A small clip fan also has to stand on a desk. This part is the stand that its spring clamp grips.

Heights are from the desk, lengths from the neck's axis.
- The clamp slides in from behind. Its upper pad is 47 mm wide with 3.5 mm corners, reaches 27.8 mm forward and rests at 46 mm. A 40 mm wide lip under it, from 3.5 mm forward, reaches down to 43 mm.
- Its lower pad, 40 mm wide, presses up at two places: 23 mm forward at a height of 26 mm, and 1.5 mm behind the axis at 28.5 mm. The pinch is up to 50 N at the first, or 90 N at the second if that takes it all.
- Its pivot, 31 mm behind and 38 mm up, is 55 mm wide. The handles reach 102 mm behind, and fingers must get at them.
- Clamp and fan weigh 0.9 kg, centred 165 mm up and as much as 35 mm off the axis in any direction.
- Must stay upright on a 10° slope.
- Footprint up to 180 x 220 mm; always in view.
- 200,000 a year.

Tipping sets the plan. On a 10° slope the weight moves 165 x tan 10° = 29 mm, on top of the 35 mm, so the rear feet stand 66 mm behind the axis. The outline grows to 160 x 200 mm.

It is a hollow ABS dome, injection moulded, open underneath and parted on its rim, so the show face has no parting line. The rim clears the desk by 2 mm, and only five feet touch.

The upper pad lies in a seat 47.4 mm wide, whose walls stop the clamp from twisting. A deeper step makes room for the pad's lip. The pads need 20 mm between them, but a solid block that thick would sink. So the seat's floor is 2.2 mm thick, and a cross rib reaches down to 26 mm to meet the lower pad's front. The slot's front wall ends at 28.5 mm and takes the second contact. Three ribs tie the two together.

The slot is about 58 mm wide and open to the rear, which clears the pivot and leaves the handles free.

CAD program (build123d, mm):

```python
"""Base."""

import math
from itertools import accumulate
from build123d import *

WALL = 2.2
JAW_NOSE = -28
JAW_W = 48
JAW_DRAFT = 0.75
SEAT_Z = 46
GRIPPED = 20
PAD_CORNER = 3.5
POLE_Y = 7.75
LIP_SPAN = 17.5
LIP_Z = 45.5
LIP_R = 2.5
GRIP_W = 40
LIPS = (POLE_Y - LIP_SPAN / 2, POLE_Y + LIP_SPAN / 2)
NOSE_Y = -23
SADDLE_LIP = (1.5, 26)
BASE_PLAN = [(0, -97), (29, -92), (52, -80), (68, -60), (77, -34), (80, -8), (77, 24), (71, 50), (62, 78), (50, 94), (28, 101), (0, 103)]
SKIRT = [(0, 80, -97, 103), (55, 79, -96, 102)]  # z, half width, front, rear
DOME = [(0.5, 84, -101, 115), (10, 80, -97, 101), (20, 75, -90, 87), (30, 66.5, -80, 74), (39.5, 53, -65, 58), (46, 37, -48, 40), (49.5, 18, -28, 14)]
TIERS = [[(0, -80), (34, -72), (54, -53), (64, -28), (66.5, 3), (63, 35), (57, 68), (42, 118)], [(0, -59), (27, -53), (42, -34), (48, 0), (45, 31), (39, 58), (33, 122)]]
TIER_STEP = 0.7
UNDERSIDE = [(-1, 78, -95, 101), (6, 77, -94, 98.5), (17.5, 73, -87.5, 85), (27.5, 64.5, -78, 72), (37, 51.5, -63.5, 56.5), (43.5, 35.5, -46.5, 38.5), (47, 16, -26, 12)]
FOOT_H, FRONT_FOOT_W = 2, 20
FEET = [(-67, -22), (67, -22), (-53, 66), (53, 66)]
SEAT_W, SEAT_FRONT, SLOT_W, SLOT_FRONT = JAW_W - 0.6, JAW_NOSE - 0.3, 58, SADDLE_LIP[0] + WALL / 2
STEP_FRONT, STEP_Z, DOOR_Z = LIPS[0] - LIP_R - 0.7, LIP_Z - LIP_R - 0.5, SADDLE_LIP[1] + LIP_R  # a step in the seat clears the upper pad's lip
DECK_RIBS, DECK_RIB_PITCH = 3, 14


def turned(*points):
    """A solid of revolution about z, from its corners (radius, z)."""
    with BuildPart() as solid:
        with BuildSketch(Plane.XZ):
            Polygon(*points, align=None)
        revolve()
    return solid.part


def rib(length, low, high, width):
    """A rib along x that is width thick at z = low and thickens toward z = high by its draft."""
    root = width + abs(high - low) * 0.021
    with BuildPart() as blade:
        with BuildSketch(Plane.YZ):
            Polygon((-width / 2, low), (width / 2, low), (root / 2, high), (-root / 2, high), align=None)
        extrude(amount=length / 2, both=True)
    return blade.part


def egg_loft(rows, drop=0):
    """A solid through copies of the base's outline, one fitted to each row."""
    _, full, first, last = SKIRT[0]
    outline = BASE_PLAN + [(-x, y) for x, y in BASE_PLAN[-2:0:-1]]
    steps = list(accumulate(map(math.dist, outline, outline[1:] + outline[:1]), initial=0))
    with BuildPart() as solid:
        for z, half, front, rear in rows:
            points = [Vector(x * half / full, front + (y - first) * (rear - front) / (last - first)) for x, y in outline]
            with BuildSketch(Plane.XY.offset(z - drop)):
                make_face(Edge.make_spline(points, periodic=True, parameters=steps))
        loft()
    return solid.part


def clamp_slot(grow=0):
    """The slot for the clamp's ears and handles, open to the rear and drafted upward."""
    with BuildPart() as slot:
        with BuildSketch(Plane((0, SLOT_FRONT - grow, 56))):
            Rectangle(SLOT_W + 2 * grow, 125, align=(Align.CENTER, Align.MIN))
        extrude(amount=-58, taper=JAW_DRAFT)
    return slot.part


def base_ribs():
    """What stands in the room under the dome: slot wall, deck, its ribs, and hollow feet. The lower pad's nose bears on the cross rib, and its saddle on the slot wall."""
    with BuildPart() as ribs:
        add(clamp_slot(WALL))
        for width, front, z in ((SEAT_W, SEAT_FRONT, SEAT_Z), (GRIP_W + 1, STEP_FRONT, STEP_Z)):
            with Locations((0, front - WALL, z - WALL)):
                Box(width + 2 * WALL, 40, 10, align=(Align.CENTER, Align.MIN, Align.MIN))
        with Locations(Location((0, (NOSE_Y + SLOT_FRONT) / 2 - 1, 0), (0, 0, 90))):
            with GridLocations(0, DECK_RIB_PITCH, 1, DECK_RIBS):
                add(rib(SLOT_FRONT - NOSE_Y, DOOR_Z + 1, SEAT_Z - 1, 1.3))
        with Locations((0, NOSE_Y - 1)):
            add(rib(GRIP_W, SEAT_Z - GRIPPED, SEAT_Z - 1, 2))
        with Locations(*FEET):
            add(turned((3.4, 0), (4.5, 0), (4.9, 40), (3, 40)))
    return ribs.solids()


def base_openings():
    with BuildPart() as relief:  # the rim clears the table, except at the feet
        with BuildSketch(Plane.XY.offset(FOOT_H)):
            Rectangle(250, 250)
            with Locations(BASE_PLAN[0]):
                Rectangle(FRONT_FOOT_W, 12, mode=Mode.SUBTRACT)
            with Locations(*FEET):
                Circle(6, mode=Mode.SUBTRACT)
        extrude(amount=-5)
    with BuildPart() as seat:  # of the upper pad
        with BuildSketch(Plane((0, SEAT_FRONT, SEAT_Z))):
            RectangleRounded(SEAT_W, 60, PAD_CORNER, align=(Align.CENTER, Align.MIN))
        extrude(amount=6, taper=-3)
        with BuildSketch(Plane((0, STEP_FRONT, STEP_Z))):
            Rectangle(GRIP_W + 1, 20, align=(Align.CENTER, Align.MIN))
        extrude(amount=6, taper=-3)
    with BuildPart() as door:  # way in for the lower jaw
        with BuildSketch(Plane.XZ.offset(-SLOT_FRONT - 2)):
            Trapezoid(SLOT_W - 4, DOOR_Z, 87, align=(Align.CENTER, Align.MIN))
        extrude(amount=WALL + 3)
    return [clamp_slot(), seat.part, door.part, relief.part]


with BuildPart() as room:
    add(egg_loft(UNDERSIDE))
    add(base_ribs(), mode=Mode.SUBTRACT)
with BuildPart() as base:
    add(egg_loft(DOME, drop=len(TIERS) * TIER_STEP))
    for k, line in enumerate(TIERS, 1):  # each tier stands a step over the last
        with BuildPart(mode=Mode.PRIVATE) as tier:
            with BuildSketch(Plane.XY.offset(FOOT_H + k)):
                with BuildLine():
                    edge = Spline(*[(-x, y) for x, y in line[:0:-1]], *line)
                    Line(edge @ 1, edge @ 0)
                make_face()
            extrude(amount=55, dir=(0, 0, 1))
            add(egg_loft(DOME, drop=(len(TIERS) - k) * TIER_STEP), mode=Mode.INTERSECT)
        add(tier.part)
    add(egg_loft(SKIRT), mode=Mode.INTERSECT)
    add([room.part, *base_openings()], mode=Mode.SUBTRACT)

result = base.part
```
